- Turns with a robot's turntable, ends its swing in both directions and gives early warning of the end.
- Datum: slew axis and the turntable's top face. The turntable's radius is 307 mm.
- Twenty M16 bolts hold the turntable on a 566 mm circle, 18° apart. Longer bolts can be had.
- A column foot of 262 mm radius stands on the same face.
- A fixed post carries a buffer on each side: 30 mm across, axis at radius 331 mm and 8 mm above the face, contact faces 60 mm from the post's middle.
- The working range is ±165° from the position opposite the post; contact must come just after it.
- An inductive sensor on the post, its face at radius 309 mm and its axis 10 mm up, must see steel about 19° before contact.
- Worst push: 6.7 kN along the swing at radius 331 mm.
- 60 a year.

One flat piece can do both jobs: a finger meets the buffers and a sector serves as the sensor's cam. The finger is 40 mm wide and reaches to radius 348 mm. It meets the buffer 14° away from the post's middle, so its end lies about 10 mm past the buffer's axis and 5 mm short of its outer edge, which still covers most of the face. It touches at about 166°. The sector spans 33° to each side, so the sensor sees its edge at 147°, 19° earlier. Its rim follows the turntable at radius 307 mm, 2 mm from the sensor.

Four of the turntable's own bolts, at ±9° and ±27°, hold it, so no new threads are needed. The inner edge at radius 264 mm clears the column foot by 2 mm.

At 15 mm thick the dog covers the buffer's axis. The push bends the finger with 6.7 kN × 24 mm = 160 N·m, about 40 MPa, which S235 takes easily. It is laser-cut, drilled and zinc plated.

CAD program (FreeCAD, mm):

```python
"""Stop dog. Its sector is the cam of the slew's limit sensor, and its finger meets the buffers."""

import math
import FreeCAD as App
import Part
from FreeCAD import Vector


def polar(r, angle):
    return Vector(r * math.cos(math.radians(angle)), r * math.sin(math.radians(angle)), 0)


CLEAR = {3: 3.4, 4: 4.5, 5: 5.5, 6: 6.6, 8: 9, 10: 11, 12: 13.5, 16: 17.5}  # ISO 273, medium
RING_BOLTS = 20
OUTER_CIRCLE = 566
TURNTABLE_D = 614
DOG_T, DOG_W, DOG_IN, DOG_TIP = 15, 40, 264, 348
DOG_ARC = 33  # the limit sensor sees it 19 degrees before the buffer, and the drive needs 13 to slow down
DOG_BOLTS = [polar(OUTER_CIRCLE / 2, s * 180 / RING_BOLTS) for s in (-3, -1, 1, 3)]

# The finger leaves the sector's rim at this angle on either side
root = math.degrees(math.asin(DOG_W / TURNTABLE_D))
middle = (root + DOG_ARC) / 2
rim = TURNTABLE_D / 2

in_left, in_right = polar(DOG_IN, DOG_ARC), polar(DOG_IN, -DOG_ARC)
out_left, out_right = polar(rim, DOG_ARC), polar(rim, -DOG_ARC)
root_left, root_right = polar(rim, root), polar(rim, -root)
tip_left, tip_right = Vector(DOG_TIP, DOG_W / 2, 0), Vector(DOG_TIP, -DOG_W / 2, 0)

outline = Part.Wire([
    Part.Arc(in_left, Vector(DOG_IN, 0, 0), in_right).toShape(),
    Part.LineSegment(in_right, out_right).toShape(),
    Part.Arc(out_right, polar(rim, -middle), root_right).toShape(),
    Part.LineSegment(root_right, tip_right).toShape(),
    Part.LineSegment(tip_right, tip_left).toShape(),
    Part.LineSegment(tip_left, root_left).toShape(),
    Part.Arc(root_left, polar(rim, middle), out_left).toShape(),
    Part.LineSegment(out_left, in_left).toShape(),
])
dog = Part.Face(outline).extrude(Vector(0, 0, DOG_T))

# Round all the upright edges
upright = [e for e in dog.Edges if e.BoundBox.ZLength > DOG_T / 2]
dog = dog.makeFillet(5, upright)

holes = [Part.makeCylinder(CLEAR[16] / 2, DOG_T + 2, p - Vector(0, 0, 1)) for p in DOG_BOLTS]
dog = dog.cut(holes)

result = dog
Part.show(result)
```
